- 600 a year, five on each machine.
- Job: close service openings in the sheet sides of a machine bed and its unloading table. A fitter reaches motors and switches through them.
- Each opening is 300 mm wide and 280 high, with 20 mm corners.
- Datum: middle of the opening. M6 nuts sit in the wall at 110 mm to each side and 155 mm above and below.
- At one opening a fixed shelf stands 15 mm off the wall and crosses its upper part. The cover must slip out downward behind the shelf.
- It keeps out scale and dust. There is no pressure and no load but its own weight.
- Bare hands hold it by the edges.

The shelf 15 mm off the wall leaves little room for a handle or a folded rim, so the cover is a flat sheet. At 2 mm thick it leaves 13 mm to slide out through.

It measures 330 x 340 mm. The lap is 15 mm at the sides and 30 mm above and below, where the screws are; each 6.6 mm hole keeps about 12 mm of sheet to the edge. Corners are rounded to 15 mm.

DC01, laser-cut and powder coated, needs no tool of its own. The weight is 0.33 x 0.34 x 2 x 7.85 = 1.8 kg, easy to hold in one hand while the screws come out. The outline's edges are broken by 0.3 mm.

CAD program (FreeCAD, mm):

```python
"""Hatch."""

import FreeCAD as App
import Part
from FreeCAD import Vector

SKIN = 2  # sheet of the covers
EDGE_BREAK = 0.3  # of cut sheet edges that a hand meets
HATCH, HATCH_SCREWS = (300, 280), [(u, v) for u in (-110, 110) for v in (-155, 155)]  # openings on the far side
CLEAR = {3: 3.4, 4: 4.5, 5: 5.5, 6: 6.6, 8: 9, 10: 11, 12: 13.5, 16: 17.5}


def both(half):
    return -half, half


def holes(sheet, at, d, span):
    return sheet.cut([Part.makeCylinder(d / 2, span[1] - span[0], Vector(u, v, span[0])) for u, v in at])


def panel(us, vs, span, r):
    box = Part.makeBox(us[1] - us[0], vs[1] - vs[0], span[1] - span[0], Vector(us[0], vs[0], span[0]))
    corners = [e for e in box.Edges if e.BoundBox.ZLength > 0.01]
    return box.makeFillet(r, corners)


def break_edges(sheet):
    """Bevels the outline of a sheet on both faces; round holes stay as cut."""
    rims = [e for e in sheet.Edges if e.BoundBox.ZLength < 0.01 and len(e.Vertexes) == 2]
    return sheet.makeChamfer(EDGE_BREAK, rims)


part = panel(both(HATCH[0] / 2 + 15), both(HATCH[1] / 2 + 30), (0, SKIN), r=15)
part = holes(part, HATCH_SCREWS, CLEAR[6], (0, SKIN))
part = break_edges(part)

result = part
Part.show(result)
```
